The housing of a tiny brushless motor has to hold a stator, 10.17 mm across, between 4.15 and 12.9 mm above the motor's underside, with coils 8.6 mm across that reach up to 13.9. At the front it carries a flanged ball bearing, 4 mm outside and 2.0 long, whose 5.0 x 0.6 mm flange starts at 13.7, and an end cap with a 10.17 mm spigot and a 0.4 mm flange closes the bottom. The whole is bonded into an aluminium pocket of 11 mm that ends at 15.0, with a 5.4 mm recess 0.9 mm deeper, and about 1 W must get out through it; rotor and stator are only 0.2 mm apart, and 2,000 are made a year.

With an air gap of 0.2 mm, stator bore and bearing seat must share an axis. I turn both, and the outside, in one chucking. Aluminium 6061-T6 takes the heat outward and expands with the pocket round it.

The outside is 10.97 mm, which leaves a film of adhesive in the pocket. The bore is 10.2, so the wall is just under 0.4 mm; the pocket supports it once bonded.

At 12.9 mm the bore steps in to 9.2. The stator stops on this step, and the coils pass it with 0.3 mm to spare all round. The bearing's flange stops against the inside of a 0.7 mm front wall. Its body needs 1.4 mm of seat, twice that wall, so a nose of 5.2 mm stands 0.7 mm out into the pocket's recess. The seat runs right through and can be reamed. It is 0.02 mm wide of the bearing, for adhesive.

CAD program (CadQuery, mm):

```python
"""Motor can. The stator stops on the step of the bore, and the front bearing's flange on the front wall."""

import math
import cadquery as cq

GLUE_PLAY = 0.03
LEAD_IN = 0.15
FRONT_BEARING = (1.5, 4.0, 2.0, 5.0, 0.6)
MOTOR_D = 11.0
MOTOR_L = 15.0
CAN_BORE = 10.2
CAN_SHOULDER_D = 9.2
CAN_FRONT_T = 0.7
NOSE_D = 5.2
NOSE_L = 0.7
CAP_FLANGE_T = 0.4
MOTOR_LEAD_IN = 0.3
MOUTH_LEAD_IN = 0.15
BOND_PLAY = 0.02
STACK_TOP = 12.9


def turned(*points):
    """Half section of a round piece from (diameter, z) points, ready to revolve about Z."""
    return cq.Workplane("XZ").polyline([(d / 2, z) for d, z in points]).close()


def seat_section(d, mouth, floor, lead=LEAD_IN):
    """A flat-bottomed seat with a lead-in at its mouth."""
    return turned((0, mouth), (d + 2 * lead, mouth), (d, mouth + math.copysign(lead, floor - mouth)), (d, floor), (0, floor))


outside, nose_top, wall = MOTOR_D - GLUE_PLAY, MOTOR_L + NOSE_L, MOTOR_L - CAN_FRONT_T
can = (
    turned((0, CAP_FLANGE_T), (outside, CAP_FLANGE_T), (outside, MOTOR_L - MOTOR_LEAD_IN), (outside - 2 * MOTOR_LEAD_IN, MOTOR_L), (NOSE_D, MOTOR_L),
           (NOSE_D, nose_top - LEAD_IN), (NOSE_D - 2 * LEAD_IN, nose_top), (0, nose_top))
    .revolve(360, (0, 0, 0), (0, 1, 0))
    .cut(seat_section(CAN_BORE, CAP_FLANGE_T, STACK_TOP, MOUTH_LEAD_IN).revolve(360, (0, 0, 0), (0, 1, 0)))
    .cut(cq.Workplane("XY").circle(CAN_SHOULDER_D / 2).extrude(wall))
    .cut(seat_section(FRONT_BEARING[1] + BOND_PLAY, wall, nose_top, MOTOR_LEAD_IN).revolve(360, (0, 0, 0), (0, 1, 0)))
)

result = can
```
